Robotic mowers charge through two of these, at 21 V and 7 A, about twice a day and in any weather. That makes 40,000 a year.

The dock's sprung jaw closes on an upright contact 1 to 2 mm thick, 21 mm above the datum. The datum is the plane of the shell's screw bosses, at the contact's middle; x points back, y sideways.

A plastic base has a flange, 2.2 mm thick, under that plane. Beside the flange stands its hollow hood, open below and 7 mm wide inside, whose top is at z 21 at x 0 and rises backward at 24°. The contact comes up through a slot in that top, which runs from x -16.2 to 17.2 and is 1.8 mm wide. Two 2.9 mm screws pass the base at (-8, -15) and (9, -15). The supply lead ends in an M3 ring terminal; the base leaves room for a screw head 6.4 mm wide at (0.5, -9). The lead must be clamped metal on metal.

A plain L does the whole job: an upright blade for the jaw, and a foot under the base for screws and lead. Bending it from one strip leaves no joint in the current's path.

At 1.52 mm thick it suits the jaw and passes the 1.8 mm slot. The blade is 33 mm long, so the section at the bend is 33 x 1.52 = 50 mm² and 7 A barely warms it. Thickness is there for stiffness, since the mower drives into the jaw.

The front edge is upright to z 22.2, past the jaw's height, with a rounded corner; behind it the top rises to 33.2 and dips again.

The foot reaches 20 mm sideways. Two holes take the base's screws, and a third takes an M3 screw that clamps the terminal straight onto the metal.

Brass bends well and conducts well. Ten microns of nickel keep the rubbing faces from tarnishing.

The part in FreeCAD (millimetres):

```python
"""Charging contact. A nickel-plated blade on a bent foot; origin at the contact's middle, on the plane of the shell's screw bosses."""

import math
import FreeCAD as App
import Part
from FreeCAD import Vector

THIN = 2.2  # trim and small covers
SMALL = 2.9  # thread-forming screws
CLEAR = {SMALL: 3.3}
CONTACT_SCREWS = [(-8, -15), (9, -15)]  # from the contact's middle
CONTACT_STUD = (0.5, -9)
CONTACT_T, CONTACT_FOOT = 1.52, 20
CONTACT_BLADE = [(-16, 2), (-16, 23, 2), (-6, 34, 3), (3, 29, 1.5), (5, 24.5, 1), (8, 27.5, 1), (17, 31, 1.5), (17, 2)]  # x, z


def outline(corners):
    """The lines and arcs round corners (point, radius)."""
    points = [c[0] for c in corners]
    arcs = []
    for k, (here, *radius) in enumerate(corners):
        if not radius:
            arcs.append((here,))
            continue
        come = (here - points[k - 1]).normalize()
        go = (points[(k + 1) % len(points)] - here).normalize()
        turn = come.getAngle(go)
        back = radius[0] * math.tan(turn / 2)
        middle = here + (go - come).normalize() * (radius[0] * (1 / math.cos(turn / 2) - 1))
        arcs.append((here - come * back, middle, here + go * back))
    edges = []
    for arc, following in zip(arcs, arcs[1:] + arcs[:1]):
        if len(arc) == 3:
            edges.append(Part.Arc(*arc).toShape())
        edges.append(Part.LineSegment(arc[-1], following[0]).toShape())
    return Part.Wire(edges)


def across(profile, y0, y1):
    """The side profile (x, z, corner radius) drawn from y0 to y1."""
    corners = [(Vector(x, y0, z), *radius) for x, z, *radius in profile]
    return Part.Face(outline(corners)).extrude(Vector(0, y1 - y0, 0))


def along(profile, x0, x1):
    """The front profile (y, z, corner radius) drawn from x0 to x1."""
    corners = [(Vector(x0, y, z), *radius) for y, z, *radius in profile]
    return Part.Face(outline(corners)).extrude(Vector(x1 - x0, 0, 0))


def passage(at, z0, z1, size):
    return Part.makeCylinder(CLEAR[size] / 2, z1 - z0, Vector(at[0], at[1], z0))


t, foot = CONTACT_T, -THIN
x0, x1 = CONTACT_BLADE[0][0], CONTACT_BLADE[-1][0]
contact = along([(-t / 2, 2), (-t / 2, foot, t), (-CONTACT_FOOT, foot), (-CONTACT_FOOT, foot - t), (t / 2, foot - t, 2 * t), (t / 2, 2)], x0, x1)
contact = contact.fuse(across(CONTACT_BLADE, -t / 2, t / 2)).removeSplitter()
contact = contact.cut([passage(at, foot - t, foot, SMALL) for at in (*CONTACT_SCREWS, CONTACT_STUD)])

result = contact.removeSplitter()
Part.show(result)
```
